- Pushes a robot's front bumper forward, evenly on both sides, so that light knocks move it.
- Datum: the screw hole in the top of a plastic post; y forward, z up.
- The screw is 2.6 mm.
- A support wall, 11 mm wide, has its front face at y = 4.9 mm and its top at z = −3 mm.
- The bumper's inner face is an arc of about 171 mm radius, centred 153 mm behind the screw. It moves back by up to 3.5 mm.
- Sensors fill the space below z = −10 mm.
- Force wanted: about 2 N at rest, at most 3 N after 2.6 mm, where switches trip.
- Damp dust; knocks many times a day for years.
- One per robot, 100,000 a year.

One strip with two arms gives equal force on both sides and needs one screw. It is 301 spring steel, 0.4 mm thick and 5 mm wide, stamped and bent; stainless, since the dust is damp.

The strip stands on edge against the support wall. A 9 mm wide tab bends back over the wall to the screw. Each arm turns 7° forward as fitted and meets the bumper about 53 mm from the middle. The arms are formed further open than they sit, which gives the preload: an estimated 2.1 N at rest and 2.9 N at the trip point.

The program draws the spring free, with each arm bent to 18°. Arms bent only to the fitted 7° would not push at all at rest, and with only 0.75 N at the trip point. For 2.1 N the free tips must stand 2.1 / 0.29 = 7.2 mm further forward. Each arm is 38.7 mm long beyond its bend, so 18° puts them there: 38.7 × (sin 18° − sin 7°) = 7.2 mm. One degree more adds 0.2 N, so the final angle is set by the force measured on the first springs.

From the wall's edge to the tip, 47 mm bend. At full travel about 1.56 N acts on each arm: 1.56 × 47 / (5 × 0.4² / 6) = 550 MPa, well under the yield of hard-rolled 301. The long arms keep the rate low, at about 0.29 N/mm for the two: 2 × 3 × 190,000 × (5 × 0.4³ / 12) / 47³. The strip's lower edge is at z = −7.6 mm, clear of the sensors.

The part in CadQuery (millimetres):

```python
"""Leaf spring, drawn free; the fitted bumper presses its arms back to about 7 degrees. A strip on edge with two arms bent forward, hung from a tab; they push with 2.1 N, and 2.9 N where the switches trip. The origin is on its rear face, level with the tab's underside, 5 mm in front of the brief's datum at the screw hole."""

from math import cos, radians, sin
import cadquery as cq

CLEAR = 2.9
LEAF_T = 0.4
LEAF_W = 5
LEAF_R = 1.6
LEAF_Y = 158
LEAF_SCREW_Y = 153
LEAF_ROOT = 14
LEAF_ARM = 38.7
LEAF_ANGLE = 18  # free; the 11 degrees more than as fitted give the preload
LEAF_TAB = 9


def polar(r, angle, at):
    return at[0] + r * cos(radians(angle)), at[1] + r * sin(radians(angle))


top = -LEAF_R - 1
turn = radians(LEAF_ANGLE)
rear = [(LEAF_ROOT + r * sin(turn), LEAF_R + LEAF_T - r * cos(turn)) for r in (LEAF_R + LEAF_T, LEAF_R)]
tips = [polar(LEAF_ARM, LEAF_ANGLE, at) for at in rear]
strip = (
    cq.Workplane("XY", origin=(0, 0, top - LEAF_W))
    .moveTo(0, 0)
    .lineTo(LEAF_ROOT, 0)
    .tangentArcPoint(rear[0], relative=False)
    .lineTo(*tips[0])
    .lineTo(*tips[1])
    .lineTo(*rear[1])
    .tangentArcPoint((LEAF_ROOT, LEAF_T), relative=False)
    .lineTo(0, LEAF_T)
    .close()
    .extrude(LEAF_W)
    .mirror("YZ", union=True)
)

reach = LEAF_SCREW_Y - LEAF_Y - 4
tab = (
    cq.Workplane("YZ")
    .moveTo(0, top)
    .lineTo(LEAF_T, top)
    .lineTo(LEAF_T, -LEAF_R)
    .tangentArcPoint((-LEAF_R, LEAF_T), relative=False)
    .lineTo(reach, LEAF_T)
    .lineTo(reach, 0)
    .lineTo(-LEAF_R, 0)
    .tangentArcPoint((0, -LEAF_R), relative=False)
    .close()
    .extrude(LEAF_TAB / 2, both=True)
)
screw_hole = (
    cq.Workplane("XY", origin=(0, LEAF_SCREW_Y - LEAF_Y, 0))
    .circle(CLEAR / 2)
    .extrude(1, both=True)
)

result = strip.union(tab).cut(screw_hole)
```
